- The part shields the two guide rails of a linear axis from things dropped from above, while the carriage runs beneath it.
- Heights are from the mounting plane, widths from the centre line.
- It spans 1,321 mm between two end plates. Each has a ledge with its top at 87, 93 wide and 12 long, with M4 threads at ±33, 8 mm from the plate.
- Rails: at ±50, each 20 wide.
- Carriage: a hump up to 82 within ±46, falling to a deck at 71.5 from ±54 outward. Two ears rise to 97 with inner faces at ±72.
- A flat load plate passes over everything at 97.
- Load: its own weight and the touch of a hand. Dry indoor air.
- Needed: 400 a year, also in other lengths.

One constant section over 1.3 m, some 530 m a year and several lengths: that is an extrusion, sawn, drilled and counterbored. I make it 138 wide, so each edge clears the ears by 3 mm and still covers the rails. The top is at 91, under the load plate.

The general wall is 2 mm. That is too thin to sink a button head, so a rib 10 wide under each row of screws makes it 4 mm thick there and rests on the ledges. The counterbore is 2.5 deep and leaves 1.5 mm under the head.

The edges turn down to 75.5 and then inward, to 12 mm from the outside. Metal so far below the top stiffens the long span and stays 4 mm above the carriage's deck. The cover still rests only on its ends, so a firm push at the middle can touch the carriage. It is sawn 0.2 mm short at each end to drop in between the plates.

The model, in build123d:

```python
"""Cover."""

from build123d import *

STROKE = 1050  # made to order in steps of 50; every length follows it
BASE_L = STROKE + 271
TOP_Z = 91  # end plates and cover
CLEAR = {3: 3.4, 4: 4.5, 5: 5.5, 6: 6.6}
COUNTERBORE = {4: 8, 5: 9.5}
TIP_R = 0.5
LEDGE_Z = 87
COVER_W, COVER_T, COVER_LIP_Z = 138, 2, 75.5
CROWN_X, CROWN_STEP, SLOPE_X, SLOPE_Z, SLOPE_R = 43.8, 0.6, 46.7, 84.7, 4  # a raised crown, and slopes down to the lips
COVER_TOP = [(COVER_W / 2, SLOPE_Z, SLOPE_R), (SLOPE_X, TOP_Z - CROWN_STEP), (CROWN_X + CROWN_STEP, TOP_Z - CROWN_STEP), (CROWN_X, TOP_Z)]  # corners in x and z
RIB_W, RIB_FLANK_IN, RIB_FLANK_OUT, SLOPE_UNDER_Z = 10, 2, 1.5, 83.2  # a rib under each row of screws
COVER_RETURN = 12
COVER_SCREW_X, COVER_SCREW_END, COVER_CBORE = 33, 8, 2.5
COVER_GAP = 0.2  # at each sawn end, so that it drops between the end plates
DOWN = (0, 0, -1)
RIGHT = (1, 0, 0)
BACK = (0, 1, 0)
ON = (Align.CENTER, Align.CENTER, Align.MIN)
BOTH = (-1, 1)


def four(wide, long, u=0, v=0):
    """The corners of a rectangle about (u, v)."""
    return [(u + i * wide / 2, v + j * long / 2) for i in BOTH for j in BOTH]


COVER_SCREWS = four(2 * COVER_SCREW_X, BASE_L - 2 * COVER_SCREW_END, 0, BASE_L / 2)


def facing(point, way):
    """A place whose z points the given way."""
    return Plane(point, x_dir=BACK if way[0] else RIGHT, z_dir=way).location


def opposite(corners):
    """The same corners at -x, still anticlockwise."""
    return [(-u, *rest) for u, *rest in reversed(corners)]


def mirrored(half):
    """A whole outline from the corners of its +x half."""
    return half + opposite(half)


def outline(corners):
    """A face through corners (u, v) or (u, v, radius), given anticlockwise."""
    with BuildSketch() as sketch:
        Polygon(*[c[:2] for c in corners], align=None)
        for u, v, radius in (c for c in corners if len(c) == 3):
            fillet(sketch.vertices().sort_by_distance((u, v, 0))[0], radius)
    return sketch.sketch


def drill(points, way, d, depth):
    with Locations(*[facing(p, way) for p in points]):
        Cylinder(d / 2, depth, align=ON, mode=Mode.SUBTRACT)


def counterbore(points, way, size, depth, sunk):
    drill(points, way, CLEAR[size], depth)
    drill(points, way, COUNTERBORE[size], sunk)


def cover_section():
    lip, step_z, foot_z = COVER_W / 2, TOP_Z - CROWN_STEP, COVER_LIP_Z + COVER_T
    inner, outer = COVER_SCREW_X - RIB_W / 2, COVER_SCREW_X + RIB_W / 2
    rib = [(inner - RIB_FLANK_IN, TOP_Z - COVER_T), (inner, LEDGE_Z), (outer, LEDGE_Z), (outer + RIB_FLANK_OUT, step_z - COVER_T)]
    underside = [(SLOPE_X, step_z - COVER_T), (lip - COVER_T, SLOPE_UNDER_Z, SLOPE_R - COVER_T)]
    foot = [(x, z, TIP_R) for x, z in ((lip - COVER_T, foot_z), (lip - COVER_RETURN, foot_z), (lip - COVER_RETURN, COVER_LIP_Z))]
    top = [(lip, COVER_LIP_Z, TIP_R), *COVER_TOP]
    return mirrored(rib + underside + foot + top)


with BuildPart() as cover:
    with BuildSketch(Plane.XZ.offset(-COVER_GAP)):
        add(outline(cover_section()))
    extrude(amount=2 * COVER_GAP - BASE_L)
    counterbore([(x, y, TOP_Z) for x, y in COVER_SCREWS], DOWN, 4, TOP_Z - LEDGE_Z, COVER_CBORE)

result = cover.part
```
